When a hinged fuse is opened with a hookstick, something has to keep its lower end in the cradle that carries it, and that is this part's job. It closes the front of the cradle round a 50.8 mm copper ferrule; the cradle has an ear on each side, 21 mm high, with M6 threads 74 mm apart and faces 0.8 mm behind the fuse's axis. A 200 N pull on the open fuse levers it about a seat 21 mm below the ears' centreline with some 75 N·m, so the strap must hold 3.6 kN. An electrician undoes it with a screwdriver to fit a new fuse, in dry air, and production is 600 a year.

To grip a ferrule whatever its exact size, the strap has to meet the ferrule before it meets the cradle. Its band follows the 25.4 mm radius through 138 degrees, and its ears then stand 1 mm off the cradle's. The screws close on that gap and draw the band tight.

I cut it by laser from half-hard brass, which bends at a radius of one thickness and doesn't rust. The holes are drilled last: their edges lie only about 1 mm from the bends, which would pull them oval.

The band is 19 mm wide, within the cradle's ears. The bends beside the ears are the weak point. Each screw takes 1.8 kN about 10 mm from the band, and 18,000 / (19 x 4² / 6) is 355 MPa if the screw heads give no support. That is just over the 350 yield, so a pull test must confirm the 4 mm strip. At 3 mm it would pass 600.

The model, in CadQuery:

```python
"""Strap, laid on its ears: their backs are at z = 0 and +Z points to the front. The fuse's axis runs along Y, at z = FERRULE_Z."""

import math

import cadquery as cq

CLEAR_M6 = 6.6
FERRULE_D = 50.8
FERRULE_R = FERRULE_D / 2
EAR_PITCH = 74
STRAP_W, STRAP_T, STRAP_BEND, STRAP_WRAP = 19, 4, 4, 69
SIN, COS = math.sin(math.radians(STRAP_WRAP)), math.cos(math.radians(STRAP_WRAP))
STRAP_R = FERRULE_R + STRAP_T  # outside of the wrap
BEND_R = STRAP_BEND + STRAP_T  # outside of an ear's bend, and the height of its centre
KNEE_X = STRAP_T * COS + (STRAP_R + STRAP_BEND) * SIN  # centre of an ear's bend
FERRULE_Z = BEND_R + STRAP_T * SIN - (STRAP_R + STRAP_BEND) * COS
STRAP_L = EAR_PITCH + STRAP_W

strap = (
    cq.Workplane("XZ")
    # underside, from left to right
    .moveTo(-STRAP_L / 2, 0)
    .lineTo(-KNEE_X, 0)
    .tangentArcPoint((-KNEE_X + BEND_R * SIN, BEND_R - BEND_R * COS), relative=False)
    .lineTo(-FERRULE_R * SIN, FERRULE_Z + FERRULE_R * COS)
    .tangentArcPoint((FERRULE_R * SIN, FERRULE_Z + FERRULE_R * COS), relative=False)
    .lineTo(KNEE_X - BEND_R * SIN, BEND_R - BEND_R * COS)
    .tangentArcPoint((KNEE_X, 0), relative=False)
    .lineTo(STRAP_L / 2, 0)
    # top, from right to left
    .lineTo(STRAP_L / 2, STRAP_T)
    .lineTo(KNEE_X, STRAP_T)
    .tangentArcPoint((KNEE_X - STRAP_BEND * SIN, BEND_R - STRAP_BEND * COS), relative=False)
    .lineTo(STRAP_R * SIN, FERRULE_Z + STRAP_R * COS)
    .tangentArcPoint((-STRAP_R * SIN, FERRULE_Z + STRAP_R * COS), relative=False)
    .lineTo(-KNEE_X + STRAP_BEND * SIN, BEND_R - STRAP_BEND * COS)
    .tangentArcPoint((-KNEE_X, STRAP_T), relative=False)
    .lineTo(-STRAP_L / 2, STRAP_T)
    .close()
    .extrude(STRAP_W / 2, both=True)
    .edges("|Z")
    .fillet(STRAP_W / 2 - 0.5)
    .copyWorkplane(cq.Workplane("XY", origin=(0, 0, STRAP_T)))
    .rarray(EAR_PITCH, 1, 2, 1)
    .hole(CLEAR_M6)
)

result = strap
```
